This plate clamps four removable quadcopter arms from below and is the floor under the flight camera. Positions are in mm from the frame's centre, x right, y forward.

- M3 arm screws from below at (±10, ±10) and (±23.15, ±19.96), each on an 8.6 mm washer
- Countersunk heads 6.72 mm across above it at (±15.25, ±15.25); they must drop through when an arm is out
- M3 posts on top at (±13.5, 75.7) and (±16.26, 27.75)
- Upright 2 mm plates centred on x = ±12, with tabs 6 long and 1.9 deep at y = 36 and 67, which mustn't stand proud
- Nothing needs a floor behind the rear arm screws
- Clamp force about 1,700 N per arm screw; an arm root presses down with up to 530 N in a crash
- Wet grass, bare wiring nearby, low cost, light; 800 a year

The plate has many holes but a simple flat job, so I rout it from 2 mm phenolic laminate in one set-up. The sheet is cheap, doesn't conduct, and just covers the 1.9 mm tabs.

It ends just behind the rear arm screws. Round each outer arm screw the edge is a lobe of 6 mm radius, which leaves 1.7 mm beyond the washer. The front posts get 4 mm lobes. Screw holes are 3.2 mm.

The four 7 mm holes let the countersunk heads through. They leave 2.3 mm of laminate to the inner arm screws' holes, and those washers overhang them slightly.

The tab slots are 2.1 mm wide with round ends, as the cutter leaves them. A tab's corners stand in those ends with 0.05 mm of play, so the slot also locates it fore and aft. Three windows take weight out of the camera floor.

CAD program (CadQuery, mm):

```python
"""Bottom plate."""

from math import asin, atan2, cos, hypot, radians, sin, sqrt
import cadquery as cq

PLATE_T = 2
M3_CLEAR = 3.2
SLOT_W = PLATE_T + 0.1  # takes a plate's tab or edge; the sheet is within 0.05 of its size
TAB_PLAY = 0.05  # between a tab's corners and each round end of its slot
HEAD_HOLE = 7  # in the bottom plate: the stack screw comes out once its own arm is out
MOTOR_SPAN, MOTOR_BASE = 185, 145
SMALL_STACK, STACK = 20, 30.5  # the standard 20 x 20 and 30.5 x 30.5 board patterns
CLAMP_PITCH = 16.5
INNER_SCREW = cq.Vector(SMALL_STACK / 2, SMALL_STACK / 2)
STACK_SCREW = cq.Vector(STACK / 2, STACK / 2)
MOTOR = cq.Vector(MOTOR_SPAN / 2, MOTOR_BASE / 2)
ARM_WAY = (MOTOR - INNER_SCREW).normalized()
OUTER_SCREW = INNER_SCREW + ARM_WAY * CLAMP_PITCH
FOOT_REACH = 10.4
FRONT_FOOT_ANGLE = radians(131.5)
FRONT_POST = cq.Vector(13.5, 75.7)
FRONT_MIDDLE_POST = OUTER_SCREW + cq.Vector(cos(FRONT_FOOT_ANGLE), sin(FRONT_FOOT_ANGLE)) * FOOT_REACH
CAMERA_GAP = 22  # the standard 22 mm mini camera; a 19 mm micro camera goes in with its own 22 mm adapter
CAMERA_X = (CAMERA_GAP + PLATE_T) / 2
CAMERA_TABS, CAMERA_TAB_L = (36, 67), 6
LOBE_R, CLAMP_LOBE_R = 4, 6  # round the standoff screws and the outer arm screws
FLOOR_SIDE = 15.5


def lobe(centre, r=LOBE_R):
    return (centre.x, centre.y, r)


def waist(x, y, r):
    """A hollow in the right edge, deepest at x, y."""
    return (x + r, y, -r)


def front_bay(y, r):
    return (0, y + r, -r)


def rear_bay(y, r):
    return (0, y - r, -r)


FRONT_CLAMP = lobe(OUTER_SCREW, CLAMP_LOBE_R)
REAR_CLAMP = (OUTER_SCREW.x, -OUTER_SCREW.y, CLAMP_LOBE_R)
BOTTOM_HALF = [rear_bay(-17.5, 22),
               REAR_CLAMP, waist(21.8, 0, 19), FRONT_CLAMP, waist(FLOOR_SIDE, 43, 18), waist(FLOOR_SIDE, 61, 45),
               lobe(FRONT_POST), front_bay(76.7, 22)]
BOTTOM_TRIANGLE = [(0, 56.3, 1.5), (6.5, 70.1, 1.2)]
BOTTOM_WINDOWS = [[(7.8, 44.8, 1.8), (7.8, 51.6, 1.8), (4.1, 46.7, 1)]]
SIDES = (1, -1)
CORNERS = [(1, 1), (-1, 1), (-1, -1), (1, -1)]  # front right, front left, rear left, rear right


def outline(circles):
    """The closed wire of a string that is drawn tight along the circles."""
    spans = []
    for (x0, y0, r0), (x1, y1, r1) in zip(circles, circles[1:] + circles[:1]):
        heading = atan2(y1 - y0, x1 - x0) + asin((r0 - r1) / hypot(x1 - x0, y1 - y0))
        out_x, out_y = sin(heading), -cos(heading)
        spans.append(((x0 + out_x * r0, y0 + out_y * r0), (x1 + out_x * r1, y1 + out_y * r1)))
    wire = cq.Workplane("XY").moveTo(*spans[0][0])
    for (_, end), (onward, _) in zip(spans, spans[1:] + spans[:1]):
        wire = wire.lineTo(*end).tangentArcPoint(onward, relative=False)
    return wire.close()


def whole(half):
    """A right half and its mirror image."""
    return half + [(-x, y, r) for x, y, r in half[::-1] if x]


def pairs(*points):
    return [(side * p.x, p.y) for p in points for side in SIDES]


def fours(*points):
    return [(sx * p.x, sy * p.y) for p in points for sx, sy in CORNERS]


def tab_slots(places, tab_length):
    """Lengthwise slots. A tab's corners stand in the round ends, which hold it fore and aft."""
    into_end = sqrt(SLOT_W ** 2 - PLATE_T ** 2) / 2
    length = tab_length + 2 * (TAB_PLAY - into_end) + SLOT_W
    return cq.Workplane("XY").pushPoints(places).slot2D(length, SLOT_W, 90).extrude(PLATE_T)


def camera_slots():
    return tab_slots([(side * CAMERA_X, y) for side in SIDES for y in CAMERA_TABS], CAMERA_TAB_L)


plate = outline(whole(BOTTOM_HALF)).extrude(PLATE_T)
plate = plate.cut(outline(whole(BOTTOM_TRIANGLE)).extrude(PLATE_T))
for window in BOTTOM_WINDOWS:
    opening = outline(window).extrude(PLATE_T)
    plate = plate.cut(opening).cut(opening.mirror("YZ"))
plate = plate.cut(camera_slots())

result = (
    plate.faces(">Z").workplane(origin=(0, 0, 0))
    .pushPoints(fours(INNER_SCREW, OUTER_SCREW) + pairs(FRONT_POST, FRONT_MIDDLE_POST))
    .hole(M3_CLEAR)
    .pushPoints(fours(STACK_SCREW))
    .hole(HEAD_HOLE)
)
```
